Two brush rollers of a pool robot meet end to end, and something must carry their inner ends from the hull above. Origin: the rollers' axis, midway between them. Each roller offers a bore of 12.1 to 12.35 mm, open to 15 mm out. Its bearing face stands 2.3 mm from the middle, its end disc at 3.5 mm out to a radius of 33, and its brush at 6.5 mm out to 45.5. The hull's underside is 47 mm above the axis. Two 3.5 x 16 thread-forming screws come down through it at −9 and +5 mm along the travel, and reach 10.5 mm below that face. If the robot is set down full of water on one pair of rollers, each bore bears on the support with 50 N. The rollers turn at up to 75 rpm in chlorinated, gritty water. 40,000 a year.

Only 4.6 mm is free between the bearing faces, so the body is a plate 4 mm thick with a stub on each side. Glass-filled polypropylene is stiff enough at that thickness and takes up hardly any water, so the stubs keep their size.

The stubs are 11.75 mm across near their tips and widen by 0.6° toward the plate, in step with the bores. With 50 N about 7 mm from the plate, the hollow root sees 2.3 MPa. Both are cored to 6.5 mm, which avoids sink marks, and have a tapered tip as a lead-in.

The screws need more than 4 mm of plate. Their bosses are 7.5 mm thick, and start 34 mm above the axis, just past the end discs' 33 mm radius. There the gap is 13 mm wide. Pilot holes 11.5 mm deep leave 1 mm below the screws' tips; a side core forms them in the mould.

CAD program (CadQuery, mm):

```python
"""Centre support. x runs along the travel, y up, and z along the rollers' axis."""

import math
import cadquery as cq

DRAFT, FINE_DRAFT = 1, 0.6
PILOT = 2.8
BOSS = 7.5
ROLLER_Z = 45.5
SUPPORT_SCREWS = (-9, 5)
SUPPORT_Z = 92.5
PLUG_R = 33
STUB_D = 12
SUPPORT_T = 4


def tan(a):
    return math.tan(math.radians(a))


def pilot(x, y, d, depth):
    """A cored hole for a thread-forming screw, down from y, d across where the thread bites."""
    mouth, end = d / 2 + 4 * tan(FINE_DRAFT), d / 2 - (depth - 4) * tan(FINE_DRAFT)
    return (
        cq.Workplane("XY", origin=(x, y, 0))
        .polyline([(0, 0), (mouth, 0), (end, -depth), (0, -depth)])
        .close()
        .revolve(360, (0, 0), (0, 1))
    )


top = SUPPORT_Z - ROLLER_Z
low, high = min(SUPPORT_SCREWS), max(SUPPORT_SCREWS)

plate = (
    cq.Workplane("XY")
    .polyline([(-11, -11), (11, -11), (high + 3, top), (low - 3, top)])
    .close()
    .extrude(SUPPORT_T / 2, both=True)
    .edges("|Z")
    .edges("<Y")
    .fillet(10)
)

stub_r = (STUB_D - 0.25) / 2
root_r = stub_r + 13.5 * tan(FINE_DRAFT)
tip_r = stub_r - 1.5 * tan(40)
stubs = (
    cq.Workplane("XZ")
    .polyline([(0, -15), (tip_r, -15), (stub_r, -13.5), (root_r, 0), (stub_r, 13.5), (tip_r, 15), (0, 15)])
    .close()
    .revolve(360, (0, 0), (0, 1))
)

bosses = (
    cq.Workplane("XZ", origin=(0, top, 0))
    .pushPoints([(x, 0) for x in SUPPORT_SCREWS])
    .circle(BOSS / 2)
    .extrude(top - PLUG_R - 1)
)

support = (
    plate.union(stubs)
    .union(bosses)
    .edges(cq.selectors.BoxSelector((-7, -7, -2.5), (7, 7, 2.5), boundingbox=True))
    .fillet(1)
)

bore_r = (STUB_D - 5.5) / 2
bore = (
    cq.Workplane("XZ")
    .polyline([(0, 1.5), (bore_r, 1.5), (bore_r + 14.5 * tan(DRAFT), 16), (0, 16)])
    .close()
    .revolve(360, (0, 0), (0, 1))
)
support = support.cut(bore).cut(bore.mirror("XY"))
for x in SUPPORT_SCREWS:
    support = support.cut(pilot(x, top, PILOT, 11.5))

result = support
```
